One shaft links the ratchet of a strap tensioner to its feed wheel. Positions along it are from the strap wall, minus toward the strap. It runs in 14 mm bushes at -24 to -16 and 11.25 to 19.25 mm, and in a 10 mm bore at 38.5 to 44 mm. The wheel, at -15.75 to -2.75 mm, has a hexagonal bore of 14.5 mm across flats; the ratchet, at 24.2 to 33.8 mm, has an 11 mm square bore with 1 mm corner radii. A lever swings on it beside the ratchet, with a 14 mm eye at 20 to 24 mm and a 10 mm eye at 34 to 38 mm. From -2.5 to 10 mm it crosses a window 15.5 mm wide. It is inserted from the strap side, through the near bush's 16 mm seat before that bush is fitted, and must not work loose. Torque from the strap's tension is 32 N·m in use and 94 N·m when the strap breaks. 3,000 a year.

Everything has to pass from the strap side, so the sections shrink toward the far end: hexagon, 13.95 mm journal, square, 9.95 mm journal. The hexagon's corners are turned to 15.8 mm, which passes the 16 mm seat. That is too big for the window, so the hexagon ends inside the wheel, 2 mm short of the wall's web.

The square is 10.88 mm across flats, with its corners left at the journal's diameter. They clear the bore's radii, so the flats take the torque, each near one edge because of the play. It is the weakest section in torsion: 94,400 / (0.208 x 10.88³) = about 350 MPa at worst. I use 42CrMo4, turned, milled, hardened and tempered, with the journals ground and the rest blackened. Both flat-sided fits have 0.12 mm of play across flats.

The step to the thin journal meets the lever's far eye and stops the shaft one way. A groove of 9.6 mm diameter, 1.1 mm wide, takes a standard 10 mm circlip beyond the last bore and stops it the other way.

CAD program (CadQuery, mm):

```python
"""Shaft. Along y, with a hexagon for the wheel and a square for the ratchet."""

import math

import cadquery as cq

CHAMFER = 0.5
RUN_PLAY = 0.05
NEAR_CHEEK = (-24, -16)
OUTRIGGER = (38.5, 44)
JOURNAL_D = 14
FAR_D, SHAFT_END = 10, 47
HEX_AF = 14.5
HEX_D = 15.8
SQUARE_AF = 11
FLAT_PLAY = 0.12
HEX_Y = -15.7, -4.5  # ends well inside the wheel, clear of the base
CLIP_GROOVE_D = 9.6
CLIP_GROOVE_W = 1.1
LEVER_Y = 29
FORK_GAP = 10

GAP_Y = LEVER_Y - FORK_GAP / 2, LEVER_Y + FORK_GAP / 2
SQUARE_Y = GAP_Y[0] + 0.1, GAP_Y[1] - 0.1
CLIP_Y = OUTRIGGER[1] + 0.1

journal, far, (start, end) = (JOURNAL_D - RUN_PLAY) / 2, (FAR_D - RUN_PLAY) / 2, HEX_Y
shaft = (
    cq.Workplane("XY")
    .polyline([
        (0, NEAR_CHEEK[0]),
        (journal - CHAMFER, NEAR_CHEEK[0]),
        (journal, NEAR_CHEEK[0] + CHAMFER),
        (journal, start),
        (HEX_D / 2, start),
        (HEX_D / 2, end),
        (journal, end),
        (journal, SQUARE_Y[1]),
        (far, SQUARE_Y[1]),
        (far, CLIP_Y),
        (CLIP_GROOVE_D / 2, CLIP_Y),
        (CLIP_GROOVE_D / 2, CLIP_Y + CLIP_GROOVE_W),
        (far, CLIP_Y + CLIP_GROOVE_W),
        (far, SHAFT_END - CHAMFER),
        (far - CHAMFER, SHAFT_END),
        (0, SHAFT_END),
    ])
    .close()
    .revolve(360, (0, 0, 0), (0, 1, 0))
)

hex_r = (HEX_AF - FLAT_PLAY) / 2 / math.cos(math.pi / 6)
hex_corners = [
    (hex_r * math.cos(i * math.pi / 3), hex_r * math.sin(i * math.pi / 3)) for i in range(6)
]
hex_flats = (
    cq.Workplane("XZ", origin=(0, end, 0))
    .circle(HEX_D)
    .polyline(hex_corners)
    .close()
    .extrude(end - start)
)
square_flats = (
    cq.Workplane("XZ", origin=(0, SQUARE_Y[1], 0))
    .circle(HEX_D)
    .rect(SQUARE_AF - FLAT_PLAY, SQUARE_AF - FLAT_PLAY)
    .extrude(SQUARE_Y[1] - SQUARE_Y[0])
)

result = shaft.cut(hex_flats).cut(square_flats)
```
